- Holds the small geared motor that tilts a camera face, inside a closed plastic head.
- Datum: the axis of the motor's round body, which lies level; distances in mm.
- Motor: 20 across, 25 g. Two ears, 0.8 thick, stand level with the axis, each with a 2.3 hole 12.5 from it. The body carries on behind the ears.
- Head: two posts, 17.2 either side of the axis and centred 3 behind the ears' rear faces. Their tops are 4.3 across, 0.5 below the axis, and cored for 2 mm screws from above.
- A fixed rib crosses between the posts, its top 12.6 below the axis.
- Reaction torque: 25 mN m, both ways.
- Motor and bracket go in and out from above as one unit.
- Quantity: 50,000 a year.

The loads are slight: 25 mN m makes 1 N at each ear and 0.7 N at each post. What matters is holding the motor square and letting it lift out, so a small ABS moulding does.

It is a strap 6 mm wide. A half ring, 1.6 thick, passes under the motor with 0.2 of clearance and joins the two sides. It reaches 11.8 down, which clears the rib by 0.8, and nothing closes over the top.

Behind each ear sits a 4.2 mm boss with a 1.6 hole for a thread-forming screw, running the full 6 mm. Beyond the bosses two flat feet, 2 thick, rest on the posts. Each foot has a socket 0.5 deep that drops over the post's end, so the bracket finds its place before a screw goes in. The ring and bosses pull straight out of the mould along the motor's axis; one slide from below forms the feet's holes.

The part in FreeCAD (millimetres):

```python
"""Stepper bracket. A strap under the stepper, with a boss behind each ear (20BYJ46: holes of 2.3, 25 apart) and two feet."""

import math
import FreeCAD as App
import Part
from FreeCAD import Vector

draft = 1
wall = 1.6
boss_d = 4.2
pilot_d = 1.6
screw_hole_d = 2.3
stepper_d = 20
ear_y = 12.5
bracket_w, bracket_foot_t, bracket_screw_y, bracket_socket = 6, 2, 17.2, 0.5


def lean(length, angle=draft):
    return abs(length) * math.tan(math.radians(angle))


def rod(d, start, way, length, angle=0):
    """A round pin of diameter d at start. It narrows on its way by the angle, or widens if that is negative."""
    if angle:
        return Part.makeCone(d / 2, d / 2 - lean(length, angle), length, start, way)
    return Part.makeCylinder(d / 2, length, start, way)


UP = Vector(0, 0, 1)
ALONG = Vector(1, 0, 0)

r = stepper_d / 2 + 0.2
x0 = -bracket_w / 2
foot_l = 2 * bracket_screw_y + bracket_w

strap = rod(2 * (r + wall), Vector(x0, 0, 0), ALONG, bracket_w)
strap = strap.common(Part.makeBox(bracket_w, 2 * ear_y, ear_y, Vector(x0, -ear_y, -ear_y)))
feet = Part.makeBox(bracket_w, foot_l, bracket_foot_t, Vector(x0, -foot_l / 2, -bracket_foot_t / 2))

bosses, holes = [], []
for y in (-ear_y, ear_y):
    ear = Vector(x0, y, 0)
    # the seam of the boss is turned to the side, into the foot
    bosses.append(rod(boss_d, ear, ALONG, bracket_w).rotated(ear, ALONG, 90))
    holes.append(rod(pilot_d, ear, ALONG, bracket_w))
holes.append(rod(2 * r, Vector(x0, 0, 0), ALONG, bracket_w))

for y in (-bracket_screw_y, bracket_screw_y):
    foot = Vector(0, y, -bracket_foot_t / 2)
    holes += [rod(screw_hole_d, foot, UP, bracket_foot_t), rod(boss_d + 0.5, foot, UP, bracket_socket, 10)]

bracket = strap.multiFuse([feet] + bosses).removeSplitter()
for hole in holes:
    bracket = bracket.cut(hole)

result = bracket.removeSplitter()
Part.show(result)
```
